The lift of a rotary evaporator is hidden by two telescoping columns. This is the fixed inner one; it also carries the depth stop. Heights are from the base's collar.

- Base: spigot 128.8 mm across, 9 mm high, with three M3 holes 4.5 mm up, one at the rear, 120 degrees apart. The part is earthed through it.
- Outer column: 138 mm bore. Its lower edge rises from 0 to 130 mm and must still overlap. A front notch in it, 15 mm wide and 24.5 mm high, must be closed at full lift, as mains parts hang inside.
- Depth stop: an inside block, 12 mm high, faced to 64 mm radius, with an 8 mm wide key. A front knob clamps it with about 420 N, its centre anywhere from 17 to 117 mm.
- With the lift down, the bracket of a mains inlet at the rear starts 139 mm up, and leads enter 142 mm up, 26 mm right of the front's centre.
- Steam, ethanol.
- 1,000 yearly.

This part is a guard and a rail for the stop, so a thin tube is enough. Extruded aluminium, 134 mm across with a 3 mm wall, fits the block's 64 mm radius and leaves 2 mm to the outer column.

Its foot is bored to 129 mm over 10 mm, to slip over the spigot, and three countersunk M3 screws hold it without standing out into the gap. The tube stays bare: 6063 stands the damp, and an anodised layer would break the earth path.

The rim is 135 mm up. That overlaps the raised outer column by 5 mm and stays 4 mm under the inlet's bracket. At full lift the notch reaches 154.5 mm, above this rim, so a tongue 28 mm wide goes on up to 161 mm at the front and closes it. It is narrow enough to miss the leads.

The slot is 8.4 mm wide, 0.4 mm more than the key, and 115 mm long. The key meets its rounded corners after 100 mm of travel.

The model, in OpenSCAD:

```openscad
// Inner column. z runs up from the bench, 47 mm below the base's collar; the front faces -y.

$fn = 192;
eps = 0.01;

COLLAR_TOP = 47;
SPIGOT_R = 64.4;
INNER_R = 67;
INNER_WALL = 3;
INNER_TOP = 182;
TONGUE_TOP = 208;
TONGUE_W = 28;
INNER_SEAT_D = 2 * SPIGOT_R + 0.2;
INNER_SEAT_H = 10;
INNER_SCREW_Z = 51.5;
INNER_SCREW_ANGLES = [90, 210, 330];
STOP_Z = 64;
STOP_TRAVEL = 100;
STOP_SLOT = 8.4;
DOG_T = 12;

// A place at radius r whose z axis points outward.
module radial(angle, r, z) {
    rotate([0, 0, angle]) translate([r, 0, z]) rotate([0, 90, 0]) children();
}

// What is milled off the inner column's top. The tongue that is left closes the outer column's notch at full lift.
module tongue_relief() {
    difference() {
        circle(INNER_R + 14);
        translate([0, -INNER_R - 10]) square([TONGUE_W, 50], center = true);
    }
}

// The dog's key meets its round corners at each end of the travel.
module stop_slot() {
    offset(r = 2.5) offset(delta = -2.5)
        square([STOP_SLOT, STOP_TRAVEL + DOG_T + 3.1], center = true);
}

// A screw hole with a 90 degree countersink, going down from z = 0.
module countersunk_hole(r, sink_r, depth) {
    translate([0, 0, -depth]) cylinder(r = r, h = depth + eps);
    translate([0, 0, -sink_r]) cylinder(r1 = 0, r2 = sink_r + eps, h = sink_r + eps);
}

difference() {
    translate([0, 0, COLLAR_TOP]) cylinder(r = INNER_R, h = TONGUE_TOP - COLLAR_TOP);

    // bore and seat
    translate([0, 0, COLLAR_TOP - eps])
        cylinder(r = INNER_R - INNER_WALL, h = TONGUE_TOP - COLLAR_TOP + 2 * eps);
    translate([0, 0, COLLAR_TOP - eps])
        cylinder(d = INNER_SEAT_D, h = INNER_SEAT_H + eps);

    translate([0, 0, INNER_TOP])
        linear_extrude(TONGUE_TOP - INNER_TOP + eps) tongue_relief();

    translate([0, 0, STOP_Z + STOP_TRAVEL / 2])
        rotate([90, 0, 0]) linear_extrude(INNER_R + eps) stop_slot();

    for (a = INNER_SCREW_ANGLES)
        radial(a, INNER_R, INNER_SCREW_Z) countersunk_hole(1.7, 3.36, 5);
}
```
